A lifting deck is raised by one hydraulic cylinder. A pin at each end of it joins its eye to two ears. Design that pin.

- The eye is 50 mm wide, with a 35 mm bore.
- The ears are 15 mm thick with 35 mm bores, and stand 1 mm clear of the eye on each side.
- Outside one ear sits a fixed collar, 30 mm long, also bored 35 mm. A 10 mm spring pin crosses it 12 mm from its outer end and must lock the pin.
- The other side is free, but at one end of the cylinder the pin goes in through a 60 mm hole in the hull's side.
- Cylinder force: 85 kN. The eye swings on the pin with every lift.
- The fitter must be able to line the pin up for locking without seeing its far end.
- Outdoors; 50 a year.

Bending decides the material. Each ear takes 42.5 kN, acting 21 mm from the middle of its half of the eye. On a 35 mm pin that gives about 213 MPa, and shear adds 44 MPa. Quenched and tempered 42CrMo4 carries this with ample reserve and resists wear from the swinging eye.

The pin is turned to 34.94 mm, so it slides into the 35 mm bores. It is 112 mm long under the head: 82 mm across the ears and 30 mm through the collar. The head is 45 mm across and 6 mm thick. It stops on the free ear and still passes the 60 mm hole. A 2 mm chamfer leads the tip in.

The 10 mm cross hole is 12 mm from the tip. Two 4 mm holes in the head lie in line with it, so a pin spanner turns the pin until the holes meet. Zinc plating protects it.

CAD program (build123d, mm):

```python
"""Cylinder pin."""

from build123d import *

SIDES = (-1, 1)
X = Vector(1, 0, 0)
Z = Vector(0, 0, 1)
LEAD_IN = 1
PIN_D = 35
PIN_PLAY = 0.06
PIN_HEAD = (45, 6)
LOCK_PIN = (10, 50)
LOCK_IN = 12
EAR_T = 15
EYE_W = 50
EAR_X = EYE_W / 2 + 1
COLLAR_L = 30
CYLINDER_PIN_L = 2 * (EAR_X + EAR_T) + COLLAR_L
SPANNER_HOLES = (4, 3, 18)
FROM_ZERO = (Align.CENTER, Align.CENTER, Align.MIN)


def at(spot, way=Z, across=None):
    """A place at spot whose z points along way."""
    return Plane(origin=spot, x_dir=across, z_dir=way).location


def rounds(d, spots, way, length, mode=Mode.ADD):
    """A cylinder from each spot along way."""
    with Locations(*[at(spot, way) for spot in spots]):
        Cylinder(d / 2, length, align=FROM_ZERO, mode=mode)


def holes(d, spots, way, depth):
    rounds(d, spots, way, depth, Mode.SUBTRACT)


def outline(plane, points, r=0):
    with BuildSketch(plane) as sketch:
        Polygon(*points, align=None)
        if r:
            fillet(sketch.vertices(), r)
    return sketch.sketch


def turned(points, axis=Axis.Z):
    """Revolves the half section (radius, length) about the axis, which is z or x."""
    revolve(outline(Plane.XZ, points if axis == Axis.Z else [(l, r) for r, l in points]), axis)


length = CYLINDER_PIN_L
headed = True
lock_at = LOCK_IN

r, c, (head_d, head_h) = (PIN_D - PIN_PLAY) / 2, 2 * LEAD_IN, PIN_HEAD
end = [(r, length), (head_d / 2, length), (head_d / 2, length + head_h - 1), (head_d / 2 - 1, length + head_h), (0, length + head_h)] if headed else [(r, length - c), (r - c, length), (0, length)]
with BuildPart() as p:
    turned([(0, 0), (r - c, 0), (r, c), *end])
    holes(LOCK_PIN[0], [(-r, 0, lock_at)], X, PIN_D)
    holes(SPANNER_HOLES[0], [(s * SPANNER_HOLES[2] / 2, 0, length + head_h if headed else 0) for s in SIDES], -Z if headed else Z, SPANNER_HOLES[1])

result = p.part
```
